Five of these stand in a row on the 16 mm shaft of a soft-serve beater and hold its working parts inside a barrel of 96 mm bore. Everything is measured from the shaft's axis. Two opposite plastic scrapers, 5 thick, touch the bore with their edges 12° ahead of their arms. They tilt 35° from the radius, must rock about 6°, and are lifted off by hand; their notches seat 15 back from the edge. At right angles to them, at two of the five, two 8 mm rods wind past at a radius of 42.5 and are welded on. The beater takes 26 N m, shared by the four that carry scrapers; all of it comes in through the rearmost, which is welded to the end of the drive hub, 28 across. Cold mix, daily washing, 1,500 a year.

All five can be the same flat piece, though three don't need the rods' arms, so one laser program cuts them from 6 mm 304 sheet, which welds to shaft and rods and stands washing.

A hub of radius 16 has a 16.2 hole for the shaft. On the rearmost it leaves a ledge of 2 round the drive hub for a fillet weld, which 26 N m loads to only about 15 N/mm². Two long arms, 20 wide, end at radius 45, 3 short of the bore. Two short arms, 12 wide, end at 38.5, exactly where a rod of 8 at radius 42.5 touches them.

Each long arm has an open slot, set at the scraper's tilt. At its root it is 5.4 wide, 0.4 more than the scraper, and it flares by 6° on each side toward the mouth. The scraper can then rock until the mix presses its edge on the wall, and still pulls straight out. The space between the arms lets the ice move forward.

CAD program (OpenSCAD, mm):

```openscad
// Spider. Its long arms carry the scrapers, in flared slots that let them rock; its short ones carry the auger.

$fn = 192;
eps = 0.01;

CYLINDER_BORE = 96;
SPIDER_T = 6;
SPIDER_R = 45;
BEATER_D = 16;
AUGER_D = 8;
AUGER_R = 42.5;
SCRAPER_W = 24;
SCRAPER_T = 5;
SCRAPER_BEVEL = 4;
SCRAPER_NOTCH = 9;
SCRAPER_TIP = CYLINDER_BORE / 2 - 0.05;  // the edge's radius
SCRAPER_LEAD = 12;  // degrees ahead of the arm
SCRAPER_RAKE = 35;  // degrees from the radius
SCRAPER_ROCK = 6;   // degrees of play

root = SCRAPER_NOTCH - SCRAPER_W;
half = SCRAPER_T / 2 + 0.2;
mouth = half - root * tan(SCRAPER_ROCK);

// a scraper's place about the beater's axis
module blade() {
    rotate(-SCRAPER_LEAD)
        translate([SCRAPER_TIP, 0])
            rotate(-SCRAPER_RAKE)
                translate([0, SCRAPER_BEVEL - SCRAPER_T / 2])
                    children();
}

module spider() {
    linear_extrude(height = SPIDER_T, center = true)
        difference() {
            union() {
                intersection() {
                    square([12, 2 * AUGER_R], center = true);
                    circle(AUGER_R - AUGER_D / 2);
                }
                intersection() {
                    square([2 * SPIDER_R + 2 * eps, 20], center = true);
                    circle(SPIDER_R);
                }
                circle(16);
            }
            circle(BEATER_D / 2 + 0.1);
            for (a = [0, 180])
                rotate(a)
                    blade()
                        polygon([[root, -half], [0, -mouth], [0, mouth], [root, half]]);
        }
}

spider();
```
